Design the carrier for one row of contact needles on a wafer test card; 300 a year.

Origin: middle of the tip row in plan, z = 0 at the shoulders it stands on. x runs from the tips towards the needles' tails.
- Two hollow dowels at (4.5, ±21.5), spigots Ø6.99 × 2 mm, with M5×20 button screws through them. The thread begins at z = −9.3. A resin cap 11.5 mm across covers each head.
- The needles' epoxy is cast on a seat from x = 3 to 6.6, y ±16.5. It is 9.24 mm high at x = 3 and falls 7° towards the tails.
- 88 loose wires cross underneath between y = −12.2 and 10.2, and need 2.5 mm of height.
- Wire bundles pass the ends. Stay inside y ±28.3 and inside the lines (−3, −25.7) to (3, −28.2) and (−3, 26.3) to (1, 28.6).
- Keep between x = −1.8 and 10.9.
- Needle load 1 N. 20 to 85 °C; the dowels and the plate below are stainless 430.

The wires below make this a bridge. A foot of 12 × 56 mm, 4.5 mm thick, stands on the two dowels. A tunnel 26 mm wide and 3 mm high is milled across its underside. Above the tunnel 1.5 mm of foot remains, but the ridge that carries the seat runs over it and does the work; 1 N hardly bends it.

The ridge is 3.6 × 33 mm with its top milled at 7°, so the epoxy has an even thickness under the needles. The foot's width just holds the 11.5 mm resin caps. With a 4.5 mm foot, the M5×20 screws have 6.2 mm in the thread.

Square corners would cut into the wire bundles. The corners are rounded to 5.5 mm at the −y end and 2.5 mm at the other, which clears the two lines by about 0.15 and 0.2 mm.

It is stainless 430, to expand with its dowels and plate. The dowel holes are reamed to 7 mm for 0.01 mm of play. It is milled from bar and blackened, with seat and reamed holes left bare.

The part in build123d (millimetres):

```python
"""Input bar."""

from collections import namedtuple
from math import copysign, cos, radians, sin, tan
from build123d import *

Dowel = namedtuple("Dowel", "bore spigot body passage")
DOWELS = {3: Dowel(3.2, 5, 7, 7.4), 5: Dowel(5.3, 7, 9, 9.4)}  # by thread
LIFT = 0.5  # air between the bar's underside and a laminate plate that lies over the stainless one
TIP_H = 11  # tips over that laminate plate
INNER_X = 0.4
SCREW_Y = 21.5
RING_W = 14
Bar = namedtuple("Bar", "x width length screw_x near_r far_r")  # x runs from its row of tips toward the tails
INPUT_BAR = Bar(4.5, 12, 56, 4.5, 5.5, 2.5)
BAR_T = 4.5
TUNNEL_W, TUNNEL_H = 26, 3  # the 88 loose wires pass through it
SLOPE = 7
TIP_LEAN = 6
ARM = 3  # free length
BED_W, BED_L = RING_W / 2 - INNER_X - ARM, 33
SEAT = 0.9


def knee(depth):
    return depth * tan(radians(TIP_LEAN)), -depth


def on_slope(x, depth):
    """(x, z) from the tip, on the slope that starts at a knee of this depth."""
    return x, -depth - (x - knee(depth)[0]) * tan(radians(SLOPE))


SEAT_H = TIP_H - LIFT + on_slope(ARM, SEAT)[1]  # front edge of a bed's seat, over its carrier's underside


def seat_plane(x, z):
    """The slope under a bed, through its front edge."""
    return Plane((x, 0, z), z_dir=(copysign(sin(radians(SLOPE)), x), 0, cos(radians(SLOPE))))


def side_bar(size):
    """A foot with two reamed holes, and a ridge whose sloping top carries a bed."""
    with BuildPart() as bar:
        with BuildSketch() as foot:
            with Locations((size.x, 0)):
                Rectangle(size.width, size.length)
            fillet(foot.vertices().group_by(Axis.Y)[0], size.near_r)
            fillet(foot.vertices().group_by(Axis.Y)[-1], size.far_r)
        extrude(amount=BAR_T)
        with BuildSketch():
            with Locations((ARM + BED_W / 2, 0)):
                Rectangle(BED_W, BED_L)
        extrude(amount=SEAT_H)
        split(bisect_by=seat_plane(ARM, SEAT_H), keep=Keep.BOTTOM)
        with Locations((size.screw_x, -SCREW_Y), (size.screw_x, SCREW_Y)):
            Hole(DOWELS[5].spigot / 2)
    return bar.part


with BuildPart() as bar:
    add(side_bar(INPUT_BAR))
    with BuildSketch():
        with Locations((INPUT_BAR.x, 0)):
            Rectangle(INPUT_BAR.width, TUNNEL_W)
    extrude(amount=TUNNEL_H, mode=Mode.SUBTRACT)

result = bar.part
```
